Two of these members, 60 a year, carry the sheet-metal hood of a laboratory machine. Measured from the middle of the member, 40 mm square uprights stand under it at x ±510 and are welded to it. Two 40 mm square rails meet its inner side at x 60 and 510. On top lies the hood's 10 mm thick steel bar, with M6 threads at x -400, 0 and 400; its screws must be driven from below, as the hood's top stays plain. Each member bears half of the hood, its cover and what rests on it, 230 N. It is coated together with the frame.

S235 square tube, 40 x 40 x 2 mm, matches the uprights and welds to them face to face. At 1060 mm it ends flush with their outer sides.

A screw through the whole tube would squeeze its walls together. So the upper wall has 6.6 mm holes, and the lower wall has 12 mm holes opposite them. The 10 mm screw head and its key pass through the lower hole, and the head bears on the inside of the upper wall.

With the whole 230 N in the middle, where two holes weaken the section, the stress is about 22 MPa and the sag 0.35 mm. Sawing and drilling are all it needs before welding.

CAD program (FreeCAD, mm):

```python
"""Top rail."""

import FreeCAD as App
import Part
from FreeCAD import Vector

X = Vector(1, 0, 0)
Z = Vector(0, 0, 1)
CLEAR = {3: 3.4, 4: 4.5, 5: 5.5, 6: 6.6, 8: 9, 10: 11, 20: 20.5}
ACCESS = {6: 12, 8: 15, 10: 18}
TUBE = 40
TUBE_WALL = 2
TUBE_R = 4
TOP_RAIL_L = 1060
HOOD_BOLTS = (-400, 0, 400)


def holes(starts, way, d, depth):
    return [Part.makeCylinder(d / 2, depth, start, way) for start in starts]


def rounded_bar(length, width, radius):
    """Square bar along x, about its middle, with its long edges rounded."""
    bar = Part.makeBox(length, width, width, Vector(-length / 2, -width / 2, -width / 2))
    long_edges = [e for e in bar.Edges if e.BoundBox.XLength > length / 2]
    return bar.makeFillet(radius, long_edges)


def box_tube(length):
    """Frame tube along x, about its middle."""
    outside = rounded_bar(length, TUBE, TUBE_R)
    inside = rounded_bar(length, TUBE - 2 * TUBE_WALL, TUBE_R - TUBE_WALL)
    return outside.cut(inside)


def frame_member(length, *rows):
    """A length of frame tube. A row is (the wall's outward way, places along it, diameter)."""
    member = box_tube(length)
    for way, places, d in rows:
        starts = [X * x + way * (TUBE / 2) for x in places]
        member = member.cut(holes(starts, way * -1, d, TUBE / 2))
    return member


def bolted(way, places, d):
    """A cap screw bears on the inside of one wall; its head and the key pass through the other."""
    return (way, places, CLEAR[d]), (way * -1, places, ACCESS[d])


result = frame_member(TOP_RAIL_L, *bolted(Z, HOOD_BOLTS, 6))
Part.show(result)
```
